- The tilting end of a robot's wrist. It carries the tool reducer and brings its drive in from a side belt. Datum: X along the tool axis from the tilt axis, Y along the tilt axis.
- It straddles an 84 mm wide neck together with a separate cheek, bolted on at Y = 44: M6 at X 70 (Z ±10) and X 90 (Z ±18), 6 mm pins at X 62 and 92.
- A 47 × 7 mm bearing on the tilt axis, Y −45 to −52, floats against a spring 2 mm high.
- Tool reducer: face at X 120, spigot 64 × 17 mm, twelve M4 on a 74 mm circle, and on the same circle a 3 mm pin at Y 37, Z 0.
- Cross shaft at X 75: two 30 × 9 mm bearings, between them a spacer whose O-ring measures 30.6 mm. Its pulley runs beyond Y −58. The belt comes from a like pulley on the tilt axis; a tension roller on its back is held by an M4 screw at X 38.7, Z 14.5.
- Side cover at Y −72, two M8 at X 37.5, Z ±33.
- 4.5 kN across the tool at X 303. Fluid grease. 1,500 a year.

Two bevel gears meet where the cross shaft and the tool axis intersect, at X 75. Both bores are therefore cut in one casting, so no joint can shift the mesh. A356 keeps the wrist light, and sand casting with a core for the nose gives the hollow. It is milled from five sides.

The outside is a rounded cheek on the belt side and a nose that reaches across to the other cheek's joint face.

The tilt bearing's seat is 10 mm deep from its mouth at Y −44, which leaves 2 mm behind the ring for the spring. The belt runs in a pocket 14 mm deep, with an O-ring groove round it for the cover.

The spacer's O-ring is larger than its 30 mm bore. The bore's mouth is therefore 32 mm, and a 20° ramp squeezes the ring in without cutting it.

Grease plugs sit above and below, beside threads for two small end-stop buffers.

The part in CadQuery (millimetres):

```python
"""Swing housing."""

import math
import cadquery as cq

PITCH = {4: 0.7, 6: 1, 8: 1.25}
SHIM = 0.5
STOCK = 3
FINE = 1

UP = cq.Plane((0, 0, 0), (1, 0, 0), (0, 0, 1))
DOWN = cq.Plane((0, 0, 0), (1, 0, 0), (0, 0, -1))
LEFT = cq.Plane((0, 0, 0), (1, 0, 0), (0, 1, 0))
RIGHT = cq.Plane((0, 0, 0), (1, 0, 0), (0, -1, 0))
FRONT = cq.Plane((0, 0, 0), (0, 1, 0), (1, 0, 0))


def polar(r, angle):
    return r * math.cos(math.radians(angle)), r * math.sin(math.radians(angle))


def ring(pcd, count, start=0.0):
    return [polar(pcd / 2, start + 360 * k / count) for k in range(count)]


def grid(xs, ys):
    return [(x, y) for x in xs for y in ys]


def spun(profile, plane, points=((0, 0),)):
    """Solids of revolution about the plane's normal, one at each point; the profile is in (r, z)."""
    solid = cq.Workplane("XZ").polyline(profile).close().revolve(360, (0, 0, 0), (0, 1, 0)).val()
    return cq.Workplane(plane).pushPoints(list(points)).eachpoint(lambda loc: solid.moved(loc), True)


def oblong(length, width, radius):
    return cq.Sketch().rect(length, width).vertices().fillet(radius)


LEAD_IN = 0.6
RAMP_ANGLE, RAMP_ROUND = 20, 1  # a ramp is the lead-in that an O-ring is pushed over, to ISO 3601-2
GLAND_W = 4
GLAND_DEPTH = 2.3
CORNER_GLAND = 2.1
TIP = math.tan(math.radians(20))


def bore(d, floor, top):
    return [(0, floor), (d / 2, floor), (d / 2, top), (0, top)]


def seat(d, floor, top, lead=LEAD_IN):
    return [(0, floor), (d / 2, floor), (d / 2, top - lead), (d / 2 + lead, top), (0, top)]


def reamed(d, top, depth):
    r, end = d / 2, top - depth
    return [(0, top), (r, top), (r, end), (0, end - r * TIP)]


def tapped(m, top, depth, pitch=0):
    pitch = pitch or PITCH[m]
    r, end = m / 2, top - depth
    core, deep = r - pitch / 2, end - 2.5 * pitch
    return [(0, top), (r, top), (r, end), (core, end), (core, deep), (0, deep - core * TIP)]


NECK_HALF = 42
CROSS_X, BELT_FLOOR, ROLLER_AT, ROLLER_OFFSET = 75, 58, (37.5, 14.5), 1.2  # the cross shaft, the floor of the belt's pocket, and the belt's tension roller with the offset of its screw
ROLLER_SCREW = (ROLLER_AT[0] + ROLLER_OFFSET, ROLLER_AT[1])
NOSE_HALF, NOSE_PLUG, NOSE_PLUG_Z, NOSE_BUFFER, NOSE_BUFFER_Z = 32, (80, 18), 27, (86, 0), 30
CHEEK_IN = NECK_HALF + 2
CHEEK_SEAM = 72
CHEEK_R = 53
CHEEK_END = 126
CHEEK_MID, CHEEK_LENGTH = (CHEEK_END - CHEEK_R) / 2, CHEEK_END + CHEEK_R
A6_OD, A6_PCD, A6_COUNT, A6_SPIGOT = 84, 74, 12, 64
A6_FACE = 120
COVER_SCREWS = grid((CROSS_X / 2,), (-33, 33))
CHEEK_SCREWS = [*grid((70,), (-10, 10)), *grid((90,), (-18, 18))]
CHEEK_DOWELS = grid((62, 92), (0,))
CROSS, CROSS_CLIP_Y = (CROSS_X, 0), 52 + SHIM
CROSS_MOUTH, CROSS_GROOVE, CROSS_STEP_Y = 32, 33.7, 51.5
SPRING_FLOOR = 54  # the tilt reducer, on the separate cheek, locates this housing along the tilt axis; the outer ring of the bearing on this side slides in its seat, on a wave spring


def nose(d):
    points = [(53 + d, d - 8), (76 + d, d - NOSE_HALF), (117 - d, d - NOSE_HALF), (117 - d, NOSE_HALF - d), (76 + d, NOSE_HALF - d), (53 + d, 8 - d)]
    return (
        cq.Sketch()
        .polygon([*points, points[0]])
        .vertices("<<X[1]").fillet(10)
        .reset().vertices("<X").fillet(8)
        .reset().vertices(">X").fillet(3)
        .reset()
    )


def swing_skin():
    cheek = (
        cq.Workplane(cq.Plane((CHEEK_MID, -CHEEK_SEAM - STOCK, 0), (1, 0, 0), (0, 1, 0)))
        .placeSketch(oblong(CHEEK_LENGTH, 2 * CHEEK_R, 44))
        .extrude(CHEEK_SEAM + STOCK - CHEEK_IN, taper=1.2)
    )
    neck = (
        cq.Workplane("XZ", origin=(0, CHEEK_IN + STOCK, 0))
        .placeSketch(nose(1.7), nose(0).moved(cq.Location((0, 0, 2 * CHEEK_IN + STOCK + 2))))
        .loft()
    )
    flange = spun([(0, 96), (31, 96), (A6_OD / 2, 105), (A6_OD / 2, A6_FACE + STOCK), (0, A6_FACE + STOCK)], FRONT)
    return cheek.union(neck).union(flange)


def swing_room():
    front = spun([(0, CROSS_X), (13, CROSS_X), (13, 105), (29, 105), (29, 135), (0, 135)], FRONT)
    cross = spun([(0, -23.5), (10, -23.5), (11, CHEEK_SEAM + STOCK), (10, 100), (0, 100)], RIGHT, [CROSS])
    return front.union(cross)


body = swing_skin().cut(swing_room())

# cover face and belt room
body = body.cut(cq.Workplane("XZ", origin=(CHEEK_MID, -CHEEK_SEAM, 0)).rect(205, 132).extrude(4))
body = body.cut(
    cq.Workplane("XZ", origin=(CROSS_X / 2, -BELT_FLOOR, 0))
    .placeSketch(oblong(CROSS_X + 52, 52, 12))
    .extrude(CHEEK_SEAM - BELT_FLOOR)
)

# cross shaft: mouth, bearing seat with its ramp, bevel room, circlip groove
body = body.cut(spun(seat(CROSS_MOUTH, CROSS_STEP_Y, BELT_FLOOR), RIGHT, [CROSS]))
ramp = CROSS_STEP_Y - LEAD_IN / math.tan(math.radians(RAMP_ANGLE))
tangent = RAMP_ROUND * math.tan(math.radians(RAMP_ANGLE / 2))
along, out = polar(tangent, RAMP_ANGLE)
bearing_seat = (
    cq.Workplane("XY", origin=(CROSS_X, 0, 0))
    .moveTo(0, -24)
    .lineTo(15, -24)
    .lineTo(15, -(ramp - tangent))
    .tangentArcPoint((15 + out, -(ramp + along)), relative=False)
    .lineTo(15 + LEAD_IN, -CROSS_STEP_Y)
    .lineTo(0, -CROSS_STEP_Y)
    .close()
    .revolve(360, (0, 0, 0), (0, 1, 0))
)
body = body.cut(bearing_seat)
body = body.cut(spun(bore(27, -2, 24), RIGHT, [CROSS]))
body = body.cut(spun(bore(CROSS_GROOVE, CROSS_CLIP_Y - 0.1, CROSS_CLIP_Y + 1.2), RIGHT, [CROSS]))

# cover screws, roller screw
body = body.cut(spun(tapped(8, CHEEK_SEAM, 17), RIGHT, COVER_SCREWS))
body = body.cut(spun(tapped(4, BELT_FLOOR, 9.5), RIGHT, [ROLLER_SCREW]))

# O-ring groove, by its centre line
gland_x, gland_y, gland_r = CHEEK_LENGTH - 11, 2 * CHEEK_R - 11, 38.5
island = (
    cq.Workplane("XZ", origin=(CHEEK_MID, GLAND_DEPTH - CHEEK_SEAM, 0))
    .placeSketch(oblong(gland_x - GLAND_W, gland_y - GLAND_W, gland_r - GLAND_W / 2))
    .extrude(GLAND_DEPTH)
)
groove = (
    cq.Workplane("XZ", origin=(CHEEK_MID, GLAND_DEPTH - CHEEK_SEAM, 0))
    .placeSketch(oblong(gland_x + GLAND_W, gland_y + GLAND_W, gland_r + GLAND_W / 2))
    .extrude(GLAND_DEPTH)
    .cut(island)
)
body = body.cut(groove)

# cheek face, tilt bearing seat, shaft way, cheek screws and dowel holes
body = body.cut(cq.Workplane("XZ", origin=(87, CHEEK_IN, 0)).rect(86, 104).extrude(-4))
body = body.cut(spun(seat(47, -SPRING_FLOOR, -CHEEK_IN), LEFT))
body = body.cut(spun(bore(40, -59, -SPRING_FLOOR), LEFT))
body = body.cut(spun(tapped(6, CHEEK_IN, 14), LEFT, CHEEK_SCREWS))
body = body.cut(spun(reamed(6, CHEEK_IN, 6.5), LEFT, CHEEK_DOWELS))

# case face, case seat, bevel room, case screws
body = body.cut(spun(bore(87, A6_FACE, A6_FACE + 5), FRONT))
body = body.cut(spun(seat(A6_SPIGOT, 102, A6_FACE, CORNER_GLAND), FRONT))
body = body.cut(spun(bore(32, 72, 102), FRONT))
body = body.cut(spun(tapped(4, A6_FACE, 12), FRONT, ring(A6_PCD, A6_COUNT, 15)))
# the hole of the pin that clocks the reducer's case, midway between two screws
body = body.cut(spun(reamed(3, A6_FACE, 4.5), FRONT, [(A6_PCD / 2, 0)]))

# plugs and buffers, above and below
for plane, s in ((UP, 1), (DOWN, -1)):
    plug = [(NOSE_PLUG[0], s * NOSE_PLUG[1])]
    body = body.cut(spun(bore(16, NOSE_PLUG_Z, NOSE_PLUG_Z + 6), plane, plug), clean=False)
    body = body.cut(spun(tapped(10, NOSE_PLUG_Z, 29, FINE), plane, plug), clean=False)
    body = body.cut(spun(bore(18, NOSE_BUFFER_Z, NOSE_HALF + 1), plane, [NOSE_BUFFER]), clean=False)
    body = body.cut(spun(tapped(4, NOSE_BUFFER_Z, 6 + 1.5 * PITCH[4]), plane, [NOSE_BUFFER]), clean=False)

result = body
```
